A 3.2 kg walking robot needs a grip on indoor carpet under each metal foot. From the ankle's centre the foot reaches 29 mm inward, 39 outward, 44 ahead and 65 behind. Its long edges are bent up from 28 mm ahead to 52 behind, with a 2 mm relief slot at each end, and there the flat underside stops 4 mm short of the outline. The metal has three windows: one 17 to 29 mm outward, from 24 ahead to 21 behind, and two from 28 to 56 behind, of which one reaches from 19 inward to 2 outward and the other from 8 to 29 outward. Four M3 screw heads, 5.7 mm across and 1.65 high, stick out underneath: 6 mm either side of the ankle's centre, 16 mm ahead and 8.5 mm behind. They must never touch the carpet. One foot may carry all 31 N. Make one shape for the left and right foot, twenty pieces a year, as light as the grip allows.

The screw heads set the thickness: a 3 mm sheet leaves them 1.35 mm above the floor. I cut the sole from flat rubber sheet and bond it on. A flat piece can be turned over, so the same shape fits the other foot.

What keeps the robot upright is the outermost line of contact, so the full outline stays, as a rim 9 mm wide. Under the bends its outer 4 mm have no metal to press on them, but the flat corners at toe and heel keep the foot's full width. Three windows take out the rubber inside it: 50 x 38 mm at the heel, 50 x 11 at the toe and 16 x 30 on the outer side. A pad remains under the ankle, where the load comes down. The windows save about 10 g per foot.

About 44 cm² is left in contact. Some 8 cm² of that lies under the bends, their relief slots and the windows in the metal, and carries little. On the rest the whole robot on one foot presses with 31.4 / 3540 = 0.009 MPa, which hardly squeezes the rubber. The screw heads sit in 7 mm holes, wide enough for a key and for some error in bonding.

The model, in OpenSCAD:

```openscad
// Sole, as on the left foot. Turned over, it fits the other foot. The holes take the screw heads.
// The origin is on the floor under the ankle's centre; x points outward, y to the heel, z up.

$fn = 96;

PLATE = 2;
BEARING_W = 5;
ROLL_FLOAT = 0.4;
FRONT_WEB_Y = 20.5;
FRONT_BOSS = 1.1;
BLOCK_FRONT = FRONT_WEB_Y + FRONT_BOSS + ROLL_FLOAT + BEARING_W;
ANKLE_HORN_Y = 21.5;
FOOT_IN = 29;
FOOT_OUT = 39;
TOE = 44;
HEEL = 65;
SOLE_T = 3;
BRACKET_SCREW_X = 6;
BRACKET_SCREW_IN = 13;
FOOT_SCREWS = [
    for (x = [-BRACKET_SCREW_X, BRACKET_SCREW_X],
         y = [BRACKET_SCREW_IN - BLOCK_FRONT - PLATE, ANKLE_HORN_Y - BRACKET_SCREW_IN])
        [x, y]
];
SOLE_WINDOWS = [[-20, 30, 18, 56], [-20, 30, -35, -24], [14, 30, -18, 12]];  // they leave a rim, and a pad under the ankle

module oblong(x0, x1, y0, y1, radius) {
    offset(r = radius)
        offset(delta = -radius)
            translate([x0, y0])
                square([x1 - x0, y1 - y0]);
}

module holes(points, d) {
    for (p = points)
        translate(p)
            circle(d = d);
}

linear_extrude(SOLE_T)
    difference() {
        oblong(-FOOT_IN, FOOT_OUT, -TOE, HEEL, 2);
        holes(FOOT_SCREWS, 7);
        for (w = SOLE_WINDOWS)
            oblong(w[0], w[1], w[2], w[3], 4);
    }
```
